Over the fuses and relays in an outdoor robot's nose there is an opening, which needs a removable lid. It lies on a 15° slope in a plastic shell.

Coordinates: x down the slope, y from the centre line.
- Sunk seat: 3.5 mm deep, with upright walls and floor corners at (7.5, ±164.5), (48.4, ±164.5) and (241.5, ±105.9), rounded to 14.5 mm.
- Opening: corners at (28, ±144), (46, ±144) and (221, ±91).
- Five rubber well nuts, M4, at (19, 0), (19, ±152) and (229, ±95). Their 12 mm flanges stand 2 mm above the seat's floor, and foam between them is squeezed to that height.

With damp and heat the shell moves 0.55% either way. Rain must run off and not stand on the lid. One a robot, 100 robots a year.

A flat lid on a slope sheds water by itself, if its top is higher than the rim. The nuts' flanges hold it 2 mm above the floor of a 3.5 mm seat, so 2 mm sheet ends 0.5 mm proud. It is stainless 304, cut by laser and polished, which needs no paint where tools and hands scrape it.

The outline follows the seat with 2.5 mm of gap at its floor, and 1.6 mm at the lower rim: 229 mm long, 324 mm wide at the top and 208 mm at the bottom, with corners of 12 mm radius. The gap lets the shell shrink round the lid, and the rim still holds the lid in place with its screws out.

The outer screws lie 152 mm from the centre line, where the shell moves 152 x 0.0055 = 0.8 mm. Holes of 5 mm give an M4 screw 0.5 mm of that; the rubber nuts give the rest.

The model, in CadQuery:

```python
"""Hatch."""

import cadquery as cq


def both_y(points):
    return [(x, s * y) for x, y in points for s in ((1, -1) if y else (1,))]


def closed_y(half):
    """An outline from its +y half."""
    return [*((x, -y) for x, y in half), *reversed(half)]


LID_T = 2
LID_HOLE = 5
HATCH_CORNERS = closed_y([(10, 162), (48, 162), (239, 104)])
HATCH_RADIUS = 12
HATCH_SCREWS = both_y([(19, 152), (19, 0), (229, 95)])

result = (
    cq.Workplane("XY")
    .polyline(HATCH_CORNERS)
    .close()
    .extrude(LID_T)
    .edges("|Z")
    .fillet(HATCH_RADIUS)
    .faces(">Z")
    .workplane(origin=(0, 0, 0))
    .pushPoints(HATCH_SCREWS)
    .hole(LID_HOLE)
)
```
